- Clamps a rubber wiping blade along a curved squeegee, evenly enough that no water or air leaks behind it.
- The blade is 3 mm thick and 36 mm high and stands on the floor, z 0. Its outer face curves to a radius of 1,016 mm and covers 29.4° of arc.
- Behind the blade is a rigid carrier from z 14 to 38.
- Six M4 hand screws pass through at z 25, at ±2.7°, ±8.1° and ±13.5° from the middle. Each clamps with about 100 N.
- The blade's lower part must stay free to bend.
- Staff change the blade without tools.
- Dirty water and detergent all day.
- Needed: 2,000 a year.

Between screws the strip has to press as well as it does under them. The screws are 5.4° apart, or 96 mm along the arc. If each one's 100 N spreads over that length, the strip carries about 1 N/mm. At 2 mm thick and 18 mm high it bows 0.1 mm, which soft rubber takes up. A 1 mm strip would bow eight times as much and could leak.

I laser-cut it flat from 304 stainless with its six 4.5 mm holes, then roll it to the 1,016 mm radius. Rolled beforehand, it lies on the blade without the screws having to pull it into shape.

It covers z 16 to 34, centred on the screws, so the lowest 16 mm of rubber can bend. It spans 28.4°, ending about 9 mm short of the blade at each end, so from the side the rubber is met first. The metal corners still lie bare on the blade's outer face, and staff handle the strip at every blade change. Left square, they could cut a hand, so each has a 3 mm radius. All edges are deburred before rolling, which also keeps the lower edge from cutting the rubber that bends over it.

The model, in CadQuery:

```python
"""Rear strip."""

import cadquery as cq

CLEAR = {3: 3.4, 4: 4.5, 5: 5.5, 6: 6.6}  # clearance holes by thread; tapped holes are drawn at the thread's size
SHEET = 2
SQUEEGEE_R = 1000
SQUEEGEE_Y = 262
STRIP_SPAN = 28.4
CARRIER_W = 26
BLADE_T = 3
STRIP_H = 18
STRIP_CORNER = 3  # staff handle the strip; all its edges are deburred too
BLADE_BOLT_Z = 25
BLADE_BOLTS = [-13.5, -8.1, -2.7, 2.7, 8.1, 13.5]  # degrees along the arc

ARC = (0, SQUEEGEE_Y - SQUEEGEE_R, 0)
ARC_TOP = (0, SQUEEGEE_Y - SQUEEGEE_R, 1)  # with ARC, the axis of the bend


def blade_bolts(offset, t, hole=CLEAR[4]):
    """Cutters along the arc, through a strip whose hollow face is offset from the arc's middle line."""
    cutter = (
        cq.Workplane("XZ", origin=(0, SQUEEGEE_Y + offset - t, BLADE_BOLT_Z))
        .circle(hole / 2)
        .extrude(-3 * t)
    )
    return [cutter.rotate(ARC, ARC_TOP, a) for a in BLADE_BOLTS]


offset = CARRIER_W / 2 + BLADE_T

# A strip that is bent along the squeegee's arc; offset is that of its hollow face.
rear_strip = (
    cq.Workplane("XZ", origin=ARC)
    .moveTo(SQUEEGEE_R + offset, BLADE_BOLT_Z - STRIP_H / 2)
    .rect(SHEET, STRIP_H, centered=False)
    .revolve(STRIP_SPAN, (0, 0), (0, 1))
    .rotate(ARC, ARC_TOP, 90 - STRIP_SPAN / 2)
)

# the short edges of the strip's ends
rear_strip = rear_strip.edges("%LINE and (not |Z)").fillet(STRIP_CORNER)

for bolt in blade_bolts(offset, SHEET):
    rear_strip = rear_strip.cut(bolt)

result = rear_strip
```
